One screw holds the upper edge of the incubator's rear connection panel, and this small part gives it something to bite into. The panel's foot already stands in slots.

Take as datum the line where the underside of the cabinet's steel deck meets the plane of the panel's front face, at the screw. The screw is a 4.2 mm tapping screw, driven forward through the panel 13 mm below the deck. The panel's upper edge is 3 mm below the deck, and once the screw is out the panel must be free to rise 2.5 mm and come away backward.

In front of the panel there is room down to a fan, 26 mm below the deck, and forward to an air duct, 27 mm away.

A foam gasket presses the fan, and with it the panel, backward: allow 35 N, 42 mm above the panel's foot. The screw is 95 mm above it, so it sees 35 × 42 / 95 = 15 N. No pull on cord or hoses is specified. Quantity: 1,500 a year.

With 15 N to carry, access and position matter more than strength. A plain angle of 1.5 mm galvanised sheet does the job; it is welded under the deck and powder-coated with the housing.

Both legs are 20 mm long and 30 mm wide. The upper leg lies flat on the deck's underside and ends 7 mm short of the duct. The other hangs down with its rear face in the plane of the panel, so the screw pulls the panel against a flat surface. Because the whole lug is in front of the panel, nothing blocks the 2.5 mm lift.

The hole is 3.2 mm, for the 4.2 mm screw to cut its own thread. Its centre is 7 mm above the lower edge and well clear of the bend. The leg ends 6 mm above the fan.

CAD program (FreeCAD, mm):

```python
"""Panel lug."""

import FreeCAD as App
import Part
from FreeCAD import Vector

ZC = 626  # middle of the chamber
T = 1.5
DECK_Z = 156
PILOT = 3.2
PANEL_SCREW = (-14, -483)


def fillet_edge(shape, middle, r):
    """Round the edge that has its middle at the given point."""
    edges = [e for e in shape.Edges if e.CenterOfMass.distanceToPoint(middle) < 1e-4]
    return shape.makeFillet(r, edges)


drop = DECK_Z - ZC - PANEL_SCREW[1]
width = 30

# A bracket: its section lies in y and z, its width along x.
section = [(0, -drop - 7), (0, 0), (-20, 0), (-20, -T), (-T, -T), (-T, -drop - 7)]
points = [Vector(-width / 2, y, z) for y, z in section]
profile = Part.Face(Part.makePolygon(points + points[:1]))
part = profile.extrude(Vector(width, 0, 0))

# the bend: inside radius T, outside radius 2 * T
part = fillet_edge(part, Vector(0, 0, 0), 2 * T)
part = fillet_edge(part, Vector(0, -T, -T), T)

part = part.cut(Part.makeCylinder(PILOT / 2, 6, Vector(0, -3, -drop), Vector(0, 1, 0)))

result = part
Part.show(result)
```
